Cooling air enters our robot low at the front, but the computers sit on a tray higher up. Design what leads it there. Quantity: five a year.

Coordinates: x from the middle, y from the robot's centre with the front negative, z from the ground.

- The fan with its guard is 80 × 80 mm, centred at x = 0, z = 141, and its rear face is at y = −247.8, with four screw heads near its corners that stand out to y = −244.9. It blows rearward through a ring 76 mm outside and 34 mm inside, up to 22 l/s.
- The tray's underside is at z = 210. Its air opening spans x = −40 to 40 and y = −224 to −156, with M3 threads at x = ±52, y = −190.
- Motor drivers below reach z = 97 from y = −230 rearward. Between x = −50 and 50, their leads rise to z = 145 behind y = −190.

The fan is fitted before the tray comes down with this part on it. It lives indoors, so to speak: inside the closed body, at modest warmth.

Air has to turn from level to upright within about 90 mm, inside a shape with no two parallel openings. Printed PA12 makes that in one piece with 2 mm walls, and nothing here is loaded.

The floor starts at z = 99, just above the drivers. It then climbs at about 50° to the rear edge of the tray's opening and passes well over the leads. The narrowest passage, between the floor and the upper front edge, is about 58 × 84 = 4,900 mm². The fan's own ring has 3,600 mm², so the duct doesn't throttle it.

At the front, two cheeks and a hood reach 2 mm over the fan's guard, with 2 mm of room at the sides and 1 mm above. That stretch has no floor, so the duct comes down over the fan together with the tray. Two 3 mm thick ears take M3 screws up into the tray, outside the air stream.

The part in OpenSCAD (millimetres):

```openscad
// Air duct. Hangs under the computer tray, and turns the front fan's air up through the tray's vent.

$fn = 96;
eps = 0.01;

HULL_Y = 275;
WAIST_Z = 190;
PROFILE = 20;
BAND_Z = WAIST_Z + PROFILE;
WALL = 3;
FAN = 80;
FAN_T = 25;
FAN_Z = 141;
DUCT_X = 44;
DUCT_T = 2;
DUCT_EAR_X = 52;
DUCT_EAR_Y = -190;
DUCT = [[-244, 99], [-230, 103], [-153, 196]];  // its floor, from the front fan up to the computers
CLEAR = 3.4;  // M3 clearance hole

front = DUCT[0].x;
low = DUCT[0].y;
back = DUCT[2].x;
hood = FAN_Z + FAN / 2 + 1;
mouth = FAN_T - HULL_Y;

// The unit normal to the right of the way from a to b.
function normal(a, b) = [b.y - a.y, a.x - b.x] / norm(b - a);

// Corner k of an open polyline moved to its right, mitred.
function inset(points, k, by) =
    let (m = normal(points[k - 1], points[k]),
         n = normal(points[k], points[k + 1]))
    points[k] + (m + n) * by / (1 + m * n);

// A profile in y and z, extruded to both sides of the middle.
module across(width) {
    rotate([90, 0, 90])
        linear_extrude(width, center = true)
            children();
}

module shell() {
    floor_line = concat(DUCT, [[back, BAND_Z]]);
    difference() {
        across(2 * DUCT_X)
            polygon(concat(floor_line, [
                [front, BAND_Z],
                [front, hood + DUCT_T],  // cheeks and hood behind the fan
                [mouth, hood + DUCT_T],
                [mouth, low]
            ]));
        across(2 * (DUCT_X - DUCT_T))
            polygon([
                [mouth - eps, low - eps],
                [front, low - eps],
                [front, low + DUCT_T],
                inset(floor_line, 1, -DUCT_T),
                inset(floor_line, 2, -DUCT_T),
                [back - DUCT_T, BAND_Z + eps],
                [front + DUCT_T, BAND_Z + eps],
                [front + DUCT_T, hood],
                [mouth - eps, hood]
            ]);
    }
}

module ear() {
    translate([DUCT_EAR_X, DUCT_EAR_Y, BAND_Z - WALL])
        linear_extrude(WALL)
            difference() {
                hull() {
                    circle(d = 12);
                    translate([DUCT_X - 1 - DUCT_EAR_X, -6])
                        square([DUCT_EAR_X - DUCT_X + 1, 12]);
                }
                circle(d = CLEAR);
            }
}

union() {
    shell();
    for (side = [0, 1])
        mirror([side, 0, 0])
            ear();
}
```
